This plate closes one end of a welded cart frame; 80 a year. Heights are from the floor, widths from the centre line.

It joins side walls whose inner faces are 756 apart, from height 55 up to the deck at 435. Two 100 mm square tubes end against it at ±298, height 385. They must be able to breathe during stress relief. Two caster seats meet it from behind at ±215, and so do their inner webs, 12 thick and 130 apart. A sill is welded on under its whole lower edge. Each caster pushes up with at most 58 kN, shared with another cross plate and the wall.

A scanner stands in front. Its bracket takes two M4 screws at ±30, height 265, and its two plugs, 28 wide together at height 289, need a way through. The slot it stands in runs from 280 to 360. Other nose cables pass in a 60 mm grommet at height 200. The bumper's three M6 screws, at 0 and ±280, height 70, are tightened from behind this plate.

Everything here lies in one plane, so a laser-cut plate does the job: S355, 12 thick, 756 × 380. If one caster's whole 58 kN went through its full depth, the shear would be 58,000 / (12 × 380) = 13 N/mm². The thickness therefore serves stiffness and welding more than strength.

A window 130 wide and 75 high, from height 280 to 355, passes the scanner's plugs. Below it are the 60 mm grommet hole and two 4.5 mm holes for the bracket. These two are drilled after cutting: they are too small for a laser to cut cleanly in 12 mm plate.

Three 14 mm holes at height 70 let a hex key and the 10 mm screw heads through to the bumper. Two more, on the tubes' axes, vent them; without these, air would be sealed in as the frame is heated.

The lower edge is broken by 0.5 mm, but the sill covers it. The window's edges are broken by 0.5 mm too, on both faces: hands and the scanner's leads go through there, and the laser leaves them sharp. This is done before welding, because the seats' webs then stand flush with the window's sides. The plate is painted with the frame.

The model, in build123d:

```python
"""End bulkhead, laid flat: x is the width from the centre line, y the height from the floor, and z = 12 the face toward the scanner."""

from build123d import *

WIDTH = 780
DECK_Z, DECK_T = 450, 15
PLATE_T, WALL_BOTTOM = 12, 55
FRAME_TOP = DECK_Z - DECK_T
INNER = WIDTH / 2 - PLATE_T
EDGE_BREAK = 0.5  # on the two lower edges, and round the window on both faces
EDGE_Z = 70
END_EDGE_SCREWS = (-280, 0, 280)
NOSE_T = 5
LEDGE_Z = 280
BAND_Z = 360
TUNNEL_W = 130
BRACKET_SCREW = (30, 265)
NOSE_PORT_Z, DRIVER_HOLE = 200, 14
GIRDER = 100
GIRDER_X = 298
GIRDER_VENT = 14
PORT_D = 60
CLEARANCE = {3: 3.4, 4: 4.5, 5: 5.5, 6: 6.6, 8: 9, 10: 11, 12: 13.5, 16: 17.5}
UNDER = (Align.CENTER, Align.CENTER, Align.MAX)


def level(z):
    return Plane.XY.offset(z)


BRACKET_SCREWS = [(i * BRACKET_SCREW[0], BRACKET_SCREW[1]) for i in (-1, 1)]


def on(face, points):
    """Places on a face (a Plane, or a function that turns a point into a place), each with its z pointing out of the metal."""
    return [face(p) if callable(face) else face.location * Location(p) for p in points]


def holes(face, points, diameter, depth):
    with Locations(*on(face, points)):
        Cylinder(diameter / 2, depth, align=UNDER, mode=Mode.SUBTRACT)


with BuildPart() as plate:
    with BuildSketch():
        with Locations((0, WALL_BOTTOM)):
            Rectangle(2 * INNER, FRAME_TOP - WALL_BOTTOM, align=(Align.CENTER, Align.MIN))
        with Locations(*[(x, EDGE_Z) for x in END_EDGE_SCREWS]):
            Circle(DRIVER_HOLE / 2, mode=Mode.SUBTRACT)  # ways to the bumper's screws
        with Locations(*[(x, FRAME_TOP - GIRDER / 2) for x in (-GIRDER_X, GIRDER_X)]):
            Circle(GIRDER_VENT / 2, mode=Mode.SUBTRACT)  # the girders breathe through these while the frame is welded and stress-relieved
        with Locations((0, LEDGE_Z)):
            Rectangle(TUNNEL_W, BAND_Z - LEDGE_Z - NOSE_T, align=(Align.CENTER, Align.MIN), mode=Mode.SUBTRACT)
        with Locations((0, NOSE_PORT_Z)):
            Circle(PORT_D / 2, mode=Mode.SUBTRACT)
    extrude(amount=PLATE_T)
    chamfer(plate.edges().filter_by(Axis.X).group_by(Axis.Y)[0], EDGE_BREAK)
    window = [side.inner_wires().sort_by(SortBy.LENGTH)[-1] for side in plate.faces().filter_by(Axis.Z)]  # the longest outline in each face
    chamfer([edge for outline in window for edge in outline.edges()], EDGE_BREAK)  # hands and the scanner's leads go through here
    holes(level(PLATE_T), BRACKET_SCREWS, CLEARANCE[4], PLATE_T)

result = plate.part
```
